An endless toothed belt is slipped onto a pulley at a robot's wrist after the pulley is in place. It then needs a guide on its outer edge, because the shaft stands upright when the arm rolls.

Datum: the floor of the recess in the pulley's outer end.
- Recess: 56 mm diameter, 3.5 mm deep.
- Pulley rim: 68 mm across; the belt's back runs at 70.2 mm.
- Fixing: the pulley's own central M4 button screw, with a 13 mm washer and a total head height of 3 mm. Its clamping force must reach the recess floor.
- Room: 80 mm diameter, and 8 mm outward to a cover.
- Load: only the edge of a 6 mm wide belt, at about 450 rpm.
- Low weight is welcome at the end of the arm.
- 1,500 a year.

A flat disc would rest on the pulley's rim and bend when the central screw pulls it in. I make a dish instead, whose floor sits on the recess floor directly under the screw.

The dish is 55.9 mm outside, so the 56 mm recess centres it. Its lip starts 3.6 mm up, leaving 0.1 mm over the rim; the screw's force therefore goes through the floor and not the lip. The lip is 72 mm across and stands 0.9 mm above the belt's back.

Floor and lip are 1.5 mm thick, enough for a belt edge. The whole flange ends at 5.1 mm. The screw head stops at 4.5 mm, inside the dish, well clear of the cover.

Round in every section, it is turned from 6061-T6 for low weight and anodised where the belt rubs. The only hole is 4.5 mm, in the centre.

CAD program (CadQuery, mm):

```python
"""J6 outer flange. z runs outward along the pulley's axis; the recess floor lies at z = 86."""

import math
import cadquery as cq

CLEAR = {3: 3.4, 4: 4.5, 5: 5.5, 6: 6.6, 8: 9, 10: 11, 12: 13.5}
BELT_PITCH = 4.5
BELT_WIDTH = 6
BELT_OUT = 18
T_LARGE = 48
T_SEAT = -68
CORD = 0.38


def pitch_radius(teeth):
    return teeth * BELT_PITCH / (2 * math.pi)


def disc(d, start, end):
    return cq.Workplane("XY", origin=(0, 0, start)).circle(d / 2).extrude(end - start)


PULLEY_FACE = BELT_WIDTH + 1
PULLEY_END = BELT_OUT + PULLEY_FACE / 2
T_WEB = 86
PULLEY_RIM = 6
DISH_WALL = 1.5
DISH_PLAY = 0.1


def rim(teeth):
    return 2 * (pitch_radius(teeth) - CORD)


def outer_flange(large, seat, web, lead=0.3):
    """It goes on after the belt; its dish sits on the large pulley's web, under the central screw"""
    face, d = abs(seat) + PULLEY_END + DISH_PLAY, rim(large)
    dish, end = round(d - 2 * PULLEY_RIM), face + DISH_WALL
    body = (
        disc(dish - DISH_PLAY, web, face)
        .union(disc(round(d + 4), face, end))
        .cut(disc(dish - 2 * DISH_WALL, web + DISH_WALL, end))
        .cut(disc(CLEAR[4], web, end))
    )
    # both ends of the screw hole, both edges of the rim, then the dish's foot and mouth
    body = body.edges(cq.selectors.RadiusNthSelector(0)).chamfer(lead)
    body = body.edges(cq.selectors.RadiusNthSelector(-1)).chamfer(lead)
    body = body.faces("<Z").edges(cq.selectors.RadiusNthSelector(-1)).chamfer(lead)
    return body.faces(">Z").edges(cq.selectors.RadiusNthSelector(0)).chamfer(lead)


result = outer_flange(T_LARGE, T_SEAT, T_WEB)
```
